Two of these tie the end frames of a vacuum coater's cabinet together at the top, one on each side; one part must serve both. Measure from its left end.

- Ends: plates 40 mm wide, inner faces 959 mm apart. From each, two 3 mm gussets run 88 mm along the underside, centred 14.5 mm either side of its middle.
- Inner side: bearers 40 mm high, tops flush, centred at 143.5, 553.5 and 713.5 mm. The first two bring 400 N each from chamber and pumps, the third up to 1,000 N from a person leaning on the worktop.
- On one side of the machine, the hoist's foot plate lies on top from 3.5 to 157.5 mm and can twist the beam with 200 N m. There a sensor lead in a 12 mm sleeve passes straight down at 77.5 mm, 2.5 mm outward of the centre line.

Dry, indoors. 60 a year.

The hoist twists this beam while the bearers bend it, so I take a closed section: mild steel tube, 40 x 50 x 2.5 mm, sawn to 959 mm.

In twist it sees 200,000/(2 × 37.5 × 47.5 × 2.5) = 22 MPa. Even with all 1,800 N at mid-length, bending gives 1,800 × 959/4 ÷ 5,800 mm³ = 74 MPa, well under the steel's 235.

The 40 mm width matches the end plates, and its flat underside reaches 16.5 mm from the middle, so the gussets, which reach 16, stand wholly on it. The 50 mm height leaves 10 mm under the bearers, 6.5 mm of it flat side wall, for their lower weld.

One 12.5 mm hole is drilled through both walls for the lead's sleeve. It comes out between the gussets, 4.25 mm clear of the nearer one. Every beam gets it, so that the two sides need no separate parts. The beam is powder-coated after welding. The coat narrows the hole by up to 0.2 mm, which leaves the 12 mm sleeve 0.3 mm of play; a 12 mm hole would shrink to 11.8 mm, and the sleeve wouldn't pass. I ask the designer of the hoist's foot plate to open the 12 mm hole above it to 12.5 mm too. A pin through both holes keeps them in line while the plate is welded on.

The part in CadQuery (millimetres):

```python
"""Top beam. The origin is at its middle and z is up; the brief's left end is at y = -479.5, and on the hoist's side -x is outward."""

import cadquery as cq

SHEET = 1.5
HALF_X, HALF_Y = 413, 516  # half sizes in plan, over the sheets that wrap the end frames
TUBE_W = 40
STILE_D = 30
BEAM_H, BEAM_WALL = 50, 2.5
BEAM_X = HALF_X - SHEET - TUBE_W / 2
STILE_Y = HALF_Y - SHEET - STILE_D / 2
INNER_Y = STILE_Y - STILE_D / 2
END_PLATE_T = 5
BEAM_END = INNER_Y - END_PLATE_T
COLUMN = cq.Vector(-341, -402, 0)
BUSH_D = 50
SENSOR_NOSE = 4
SENSOR_LEAD = cq.Vector(0, -8, 32)
SENSOR_HOLE_X, SENSOR_HOLE = COLUMN.x - BUSH_D / 2 + SENSOR_NOSE - SENSOR_LEAD.z, 12.5


def box_tube(w, h, wall, length, plane):
    """Hollow section from the plane onward."""
    outer = cq.Sketch().rect(w, h).vertices().fillet(wall + 1)
    inner = cq.Sketch().rect(w - 2 * wall, h - 2 * wall).vertices().fillet(1)
    bore = cq.Workplane(plane).placeSketch(inner).extrude(length)
    return cq.Workplane(plane).placeSketch(outer).extrude(length).cut(bore)


beam = box_tube(TUBE_W, BEAM_H, BEAM_WALL, 2 * BEAM_END, cq.Plane.named("XZ", (0, BEAM_END, 0)))

# for the top sensor's lead in its 12 mm sleeve, with play for the powder coat
lead_hole = (
    cq.Workplane("XY", origin=(SENSOR_HOLE_X + BEAM_X, COLUMN.y, -BEAM_H / 2))
    .circle(SENSOR_HOLE / 2)
    .extrude(BEAM_H)
)

result = beam.cut(lead_hole)
```
